This part closes a robot car's battery bay and carries the circuit board above it on four M2.5 standoffs at x ±40.5, y ±24 mm, standing 22 mm above the bay's underside, whose centre is the datum; together they press down with 32 N. The tray below has side walls with inner faces at x ±48.19 mm and M2 countersunk holes at y ±25, 16 mm up, and a 1.21 mm floor that ends at y ±29.94 except for four lugs, 10 mm wide at x ±15, which reach y ±31.5 and may carry weight. The pack's top is at 19.9 mm, its two leads leave at the rear through a grommet for a 7 mm hole at x 41, 8.5 mm up, and two 18 mm stick-on bumpers at x -36 and 22, 9.8 mm up, take backward falls of about 50 N; yearly need 2,000.

The board's weight should reach the tray without hanging on M2 screws. I fold a lid from 1.21 mm 5052 sheet with a full-height wall at front and rear, and notch each wall to stand on the lugs. The standoffs are about 7 mm inside the walls, so 8 N each bends a 15 mm strip of the top to only 15 MPa. The top's underside is 0.9 mm above the pack, room for a squeezed foam pad.

Short tabs at the sides slip inside the tray with 0.25 mm of play. Press nuts in them take the side screws, since sheet this thin holds too little thread. The tabs widen to keep 4.8 mm from nut centre to side edge, and their ends bend in 15 degrees to lead the lid into place.

The rear wall gives the bumpers a flat seat, and the tray's floor edge backs it 0.35 mm behind. A keyhole open at the bottom, with a 5.6 mm neck, lets the grommet slide in with its leads already through it.

CAD program (build123d, mm):

```python
"""Battery cover. z = 0 is its top face, 22 mm above the bay's underside, and +y is the rear."""

import math
from build123d import *

THIN, THIN_BEND = 1.21, 1.25  # the sheet, and the inner radius of its bends
THIN_OUT = THIN + THIN_BEND
CLEAR = {2: 2.2, 2.5: 2.7, 3: 3.4}
PRESS_NUT = {2: (3.5, 4.5, 1.6), 3: (4.2, 6.3, 1.5)}  # hole in the sheet, body, height
STACK_X, STACK_Y = 40.5, 24  # standoffs and the board's corner holes
BAY_X, BAY_Y, BAY_H = 49.4, 31.5, 22
BAY_SCREW_Y, BAY_SCREW_DROP = 25, 6
LID_PLAY = 0.25  # between each tab of the cover and the tray's wall
LID_TAB_X = BAY_X - THIN - LID_PLAY
LID_X, LID_Y = LID_TAB_X - THIN_OUT, BAY_Y - THIN_OUT
LID_WALL_X, LID_FOLD_X, LID_TAB_Y = 47.8, 44.5, 28.2
NUT_EDGE = 4.8  # from a press nut's centre to the sheet's edge
LEAD_IN, LEAD_IN_ANGLE = 5, 15  # the tabs' ends are bent inward
LID_TAB_DROP = BAY_SCREW_DROP + NUT_EDGE + 1
SEAT_X, SEAT_W = 15, 10  # four lugs of the tray's floor carry the cover's walls
NOTCH_X, NOTCH_D, NOTCH_NECK, NOTCH_UP = 41, 7, 5.6, 8.5  # a keyhole that keeps the battery lead's grommet


def corners(x, y):
    return [(sx * x, sy * y) for sy in (-1, 1) for sx in (-1, 1)]


def polar(r, degrees, about=(0, 0)):
    return about[0] + r * math.cos(math.radians(degrees)), about[1] + r * math.sin(math.radians(degrees))


def outline(points, radius=0, plane=Plane.XY):
    """A polygon with rounded corners."""
    with BuildSketch(plane) as sketch:
        with BuildLine():
            Polyline(*points, close=True)
        make_face()
        if radius:
            fillet(sketch.vertices(), radius)
    return sketch.sketch


def fold(centre, along, out, thickness, radius):
    """The section of a right-angle bend about centre, from the direction out a quarter turn about along."""
    with BuildSketch(Plane(centre, x_dir=out, z_dir=along)) as sketch:
        Circle(radius + thickness)
        Circle(radius, mode=Mode.SUBTRACT)
        Rectangle(20, 20, align=Align.MIN, mode=Mode.INTERSECT)
    return sketch.sketch


def lid_top():
    with BuildSketch() as top:
        Rectangle(2 * LID_X, 2 * LID_Y)
        with Locations(*corners(STACK_X, STACK_Y)):
            Circle(CLEAR[2.5] / 2, mode=Mode.SUBTRACT)
    return top.sketch


def lid_wall(notched):
    half = [(LID_FOLD_X, -THIN_OUT), (LID_WALL_X, -THIN_OUT - 0.5), (LID_WALL_X, 1.5 - BAY_H), (LID_WALL_X - 1.5, -BAY_H)]
    with BuildSketch() as wall:
        add(outline(half + [(-x, z) for x, z in reversed(half)]))
        with Locations((0, -BAY_H)), GridLocations(2 * SEAT_X, 0, 2, 1):
            Rectangle(SEAT_W + 4 * LID_PLAY, 2 * THIN, mode=Mode.SUBTRACT)
        if notched:
            with Locations((-NOTCH_X, NOTCH_UP - BAY_H)):
                Circle(NOTCH_D / 2, mode=Mode.SUBTRACT)
                Rectangle(NOTCH_NECK, 2 * NOTCH_UP, align=(Align.CENTER, Align.MAX), mode=Mode.SUBTRACT)
    return wall.sketch


def lid_tab():
    """It widens round its press nuts."""
    wide = BAY_SCREW_Y + NUT_EDGE
    half = [(LID_TAB_Y, -THIN_OUT), (wide, -THIN_OUT - 1), (wide, 2 - LID_TAB_DROP), (LID_TAB_Y, -LID_TAB_DROP)]
    return outline(half + [(-y, z) for y, z in reversed(half)])


def lead_in():
    """The section of a tab's bent end, in x and z."""
    centre, down = (LID_X, -LID_TAB_DROP), -LEAD_IN_ANGLE
    inner, outer = [[polar(r, down * k / 2, centre) for k in range(3)] for r in (THIN_BEND, THIN_OUT)]
    with BuildSketch(Plane.XZ) as sketch:
        with BuildLine():
            ThreePointArc(*inner)
            ThreePointArc(*outer)
            Line(inner[0], outer[0])
            Polyline(inner[2], polar(LEAD_IN, down - 90, inner[2]), polar(LEAD_IN, down - 90, outer[2]), outer[2])
        make_face()
    return sketch.sketch


with BuildPart() as lid:
    extrude(lid_top(), THIN, dir=(0, 0, -1))
    for side in (-1, 1):
        extrude(fold((0, side * LID_Y, -THIN_OUT), (-side, 0, 0), (0, 0, 1), THIN, THIN_BEND), LID_FOLD_X, both=True)
        wall = Plane((0, side * BAY_Y, 0), x_dir=(-side, 0, 0), z_dir=(0, side, 0))
        extrude(wall * lid_wall(side > 0), THIN, dir=-wall.z_dir)
        extrude(fold((side * LID_X, 0, -THIN_OUT), (0, side, 0), (0, 0, 1), THIN, THIN_BEND), LID_TAB_Y, both=True)
        tab = Plane((side * LID_TAB_X, 0, 0), x_dir=(0, side, 0), z_dir=(side, 0, 0))
        extrude(tab * lid_tab(), THIN, dir=-tab.z_dir)
        extrude(Rot(0, 0, 90 - 90 * side) * lead_in(), LID_TAB_Y, both=True)
        with Locations(tab * Pos(0, -BAY_SCREW_DROP)), GridLocations(2 * BAY_SCREW_Y, 0, 2, 1):
            Hole(PRESS_NUT[2][0] / 2, THIN)

result = lid.part
```
